This is the roof of a quadcopter's electronics bay. A 0.45 kg battery is strapped on it, and the hub of the folding arms stands on it. Positions are (x, y) from the centre line and pivot axis, y to the tail.
- Below: 5 mm posts tapped M3 at (±27.5, 0), (±19.8, −26) and (±11, 74.5).
- Above: 4.96 mm sleeves at (±27.5, 0), standing 1.2 mm deep, ends chamfered 0.3. 3.96 mm lock shanks at (±21.3, −16). 3.1 mm spigots at (±16.7, −7.5). 5 mm spacers at (±6.8, −30), with M3 screws from below.
- Arm roots sweep 0.5 mm above the top face, and the battery needs it flat.
- Two upright plates, at x = 12.5 to 15 on each side, reach back to y = −31 higher up. The part is lowered past them.
- A hood begins at y = 101.6.
- A knock puts about 200 N sideways on a sleeve or shank.
- Leads must pass through.
- 300 a year.

Everything here is a hole position or a flat face, so I mill it from 2.5 mm 3K carbon fibre laminate with a quasi-isotropic layup. Phenolic laminate would be only about a fifth as stiff under the arms.

The sleeves stand in 5 mm seats, 1.2 mm deep, over 3.2 mm screw holes. Chamfers leave 0.6 mm of full contact, so 200 N gives 200 / (5 × 0.6) = 67 MPa. This is the most heavily loaded spot. A deeper seat would thin the 1.3 mm floor under it.

The screws into the front and tail posts are countersunk flush, because arms sweep over one pair and the battery lies on the other. The spacers get shallow 5.2 mm seats.

Two notches in the front edge, 3.1 mm wide and 6 mm deep, let the deck down past the upright plates with 0.3 mm on each side. A 22 × 24 mm window in the hub passes leads. The tail ends at y = 101.3, just short of the hood.

CAD program (FreeCAD, mm):

```python
"""Deck."""

import math

import FreeCAD as App
import Part
from FreeCAD import Vector


def pairs(*points):
    """Each point and its mirror image across the centre line."""
    return [(side * x, y) for x, y in points for side in (1, -1)]


PLATE_T = 2.5
EDGE = 0.3  # chamfer on routed and turned edges
M3_CORE = 2.5
M3_CLEAR = 3.2
M2_CLEAR = 2.2
SUNK_HEAD = 6.72  # ISO 10642 M3
PIVOT = (27.5, 0)
LOCK = (21.3, -16)
POST = (16.7, -7.5)
MOUNT_SCREW = (6.8, -30)  # goes in from below, through the spacer
PIVOT_BORE = 5
LOCK_BORE = 4
SLEEVE_SEAT = 1.2
SPACER_SEAT_D = 5.2
SPACER_SEAT = 0.5
CHEEK_WAY = [(12.2, -35.5, 0.8), (12.2, -29.5, 1.5), (15.3, -29.5, 1.5), (15.3, -35.5, 0.6)]  # the deck goes down past the upright plates
DECK = [(16.8, -35.5, 1.5), (30.5, -21, 3), (30.5, -12, 6), (35.5, -4, 5), (35.5, 6, 5), (21, 16, 10), (21, 31.5, 3), (17.3, 35, 3),
        (17.3, 48.5, 2), (16, 50, 2), (16, 74, 2), (17.6, 76, 2), (17.6, 80.8, 2), (14.8, 82.8, 2), (12.3, 101.3, 2)]
DECK_WINDOW_Y, DECK_WINDOW = 15, (9, 20, 5.5)  # width, length, length of the points
LEAD_WINDOW_Y, LEAD_WINDOW = -14, (22, 24, 4)
VENT_Y, VENT_PITCH, VENT_COUNT, VENT = 64.7, 19.7, 3, (6.8, 16, 4.8)
DECK_HOLES = {M3_CLEAR: pairs((17.2, 29), (19.3, 11)) + [(0, 97)],
              M3_CORE: pairs((11, 23), (11, 50)) + [(0, 32.5)],
              M2_CLEAR: pairs((14.7, 46.5), (14.7, 78.5))}  # for cable ties
FRONT_STANDOFF = (19.8, -26)
TAIL_STANDOFF = (11, 74.5)  # the heads of its screws are sunk flush for the battery


def outline(corners):
    """A polygon with a radius at each corner."""
    points = [Vector(x, y, 0) for x, y, r in corners]
    arcs = []
    for i, (x, y, r) in enumerate(corners):
        corner = points[i]
        back = (points[i - 1] - corner).normalize()
        ahead = (points[(i + 1) % len(points)] - corner).normalize()
        inward = (back + ahead).normalize()
        half_angle = back.getAngle(ahead) / 2
        reach = r / math.tan(half_angle)
        arcs.append((corner + back * reach,
                     corner + inward * (r / math.sin(half_angle) - r),
                     corner + ahead * reach))
    edges = []
    for i, arc in enumerate(arcs):
        edges.append(Part.LineSegment(arcs[i - 1][2], arc[0]).toShape())
        edges.append(Part.Arc(*arc).toShape())
    return Part.Face(Part.Wire(edges))


def both_sides(half):
    """The whole outline from its half on +x."""
    return outline(half + [(-x, y, r) for x, y, r in reversed(half)])


def pointed(width, length, point):
    """A hexagonal window, long in y."""
    side = [(width / 2, point - length / 2, 2), (width / 2, length / 2 - point, 2), (0, length / 2, 1.5)]
    return outline(side + [(-x, -y, r) for x, y, r in side])


def bore(place, d, depth=PLATE_T):
    """A cylinder down from the top of the plate."""
    return Part.makeCylinder(d / 2, depth, Vector(*place, PLATE_T - depth))


def sink(place, d, head):
    """A 90 degree countersink from the top of the plate down to a bore."""
    depth = (head - d) / 2
    return Part.makeCone(d / 2, head / 2, depth, Vector(*place, PLATE_T - depth))


up = Vector(0, 0, PLATE_T)
deck = both_sides(CHEEK_WAY + DECK).extrude(up)
windows = [(DECK_WINDOW_Y, DECK_WINDOW), (LEAD_WINDOW_Y, LEAD_WINDOW)]
windows += [(VENT_Y + (i - (VENT_COUNT - 1) / 2) * VENT_PITCH, VENT) for i in range(VENT_COUNT)]
for y, size in windows:
    deck = deck.cut(pointed(*size).translated(Vector(0, y, 0)).extrude(up))

# all edges of the top and bottom faces
rims = [e for e in deck.Edges if abs(e.CenterOfMass.z - PLATE_T / 2) > PLATE_T / 4]
deck = deck.makeChamfer(EDGE, rims)

for place, d, depth in ((PIVOT, PIVOT_BORE, SLEEVE_SEAT), (MOUNT_SCREW, SPACER_SEAT_D, SPACER_SEAT)):
    deck = deck.cut([bore(p, M3_CLEAR) for p in pairs(place)])
    deck = deck.cut([bore(p, d, depth) for p in pairs(place)])
for place, d in ((LOCK, LOCK_BORE), (POST, M3_CLEAR)):
    deck = deck.cut([bore(p, d) for p in pairs(place)])
    deck = deck.cut([sink(p, d, d + 2 * EDGE) for p in pairs(place)])
deck = deck.cut([sink(p, PIVOT_BORE, PIVOT_BORE + 2 * EDGE) for p in pairs(PIVOT)])
for d, places in DECK_HOLES.items():
    deck = deck.cut([bore(p, d) for p in places])
standoffs = pairs(FRONT_STANDOFF, TAIL_STANDOFF)
deck = deck.cut([bore(p, M3_CLEAR) for p in standoffs])
deck = deck.cut([sink(p, M3_CLEAR, SUNK_HEAD) for p in standoffs])

result = deck
Part.show(result)
```
